- The leading lip of a floor scrubber's suction squeegee. Water must pass under it into the suction channel; a second, plain blade behind wipes the floor dry.
- It lies against the hollow face of a curved body: radius 302 mm, 92° to each side of the middle, from 38 to 58 mm above the floor line.
- A steel strap clamps it from the inner side, 30 to 56 mm above the floor line.
- Six M5 screws pass through, 47 mm above the floor line, at ±15°, ±45° and ±75°.
- Castors let the squeegee sink 4 mm below the blade's free height.
- Wet floors, grit and mild detergent; a wear part.
- 600 a year for new machines, spares apart.

The lip must bend easily, stand up to grit and let water in. Natural rubber does the first two well; oily floors would need another rubber. A 3 mm strip is cut flat, about 965 mm long and 57 mm high, and takes its curve when it is clamped to the body. No curved mould is needed.

Its top stays 1 mm under the body's. Below the strap hang 30 mm of rubber, which can give the 4 mm that the castors allow.

Ten notches, 8 mm wide and 6 mm high, stand 16° apart along the lower edge. They are deeper than the 4 mm of give, so they aren't pressed shut, and water and air enter along the whole arc. They lie between ±72°, short of the tips.

Six 5.5 mm holes take the clamping screws.

The model, in CadQuery:

```python
"""Front blade."""

import math
import cadquery as cq


def sin(degrees):
    return math.sin(math.radians(degrees))


def cos(degrees):
    return math.cos(math.radians(degrees))


CLEAR = {4: 4.5, 5: 5.5, 6: 6.6, 8: 9}  # clearance holes; a tapped hole is drawn at its thread's size


def sector(inner, outer, start, end):
    """A piece of a ring between two angles."""
    at = lambda r, a: (r * cos(a), r * sin(a))
    middle = (start + end) / 2
    return (
        cq.Workplane("XY")
        .moveTo(*at(inner, start))
        .lineTo(*at(outer, start))
        .threePointArc(at(outer, middle), at(outer, end))
        .lineTo(*at(inner, end))
        .threePointArc(at(inner, middle), at(inner, start))
        .close()
    )


FRONT_ARC_R = 302
FRONT_WRAP = 92
BLADE_T = 3
BLADE_TOP = 57
SCREW_Z, FRONT_SCREWS, NOTCHES = 47, range(-75, 76, 30), range(-72, 73, 16)
NOTCH_W, NOTCH_H = 8, 6

inner = FRONT_ARC_R - BLADE_T
strip = sector(inner, FRONT_ARC_R, -FRONT_WRAP, FRONT_WRAP).extrude(BLADE_TOP)

screw_hole = cq.Workplane("YZ", origin=(inner - 30, 0, SCREW_Z)).circle(CLEAR[5] / 2).extrude(60)
for angle in FRONT_SCREWS:
    strip = strip.cut(screw_hole.rotate((0, 0, 0), (0, 0, 1), angle))

notch = cq.Workplane("XY", origin=(inner - 5, 0, 0)).box(13, NOTCH_W, NOTCH_H, centered=(False, True, False))
for angle in NOTCHES:
    strip = strip.cut(notch.rotate((0, 0, 0), (0, 0, 1), angle))

result = strip
```
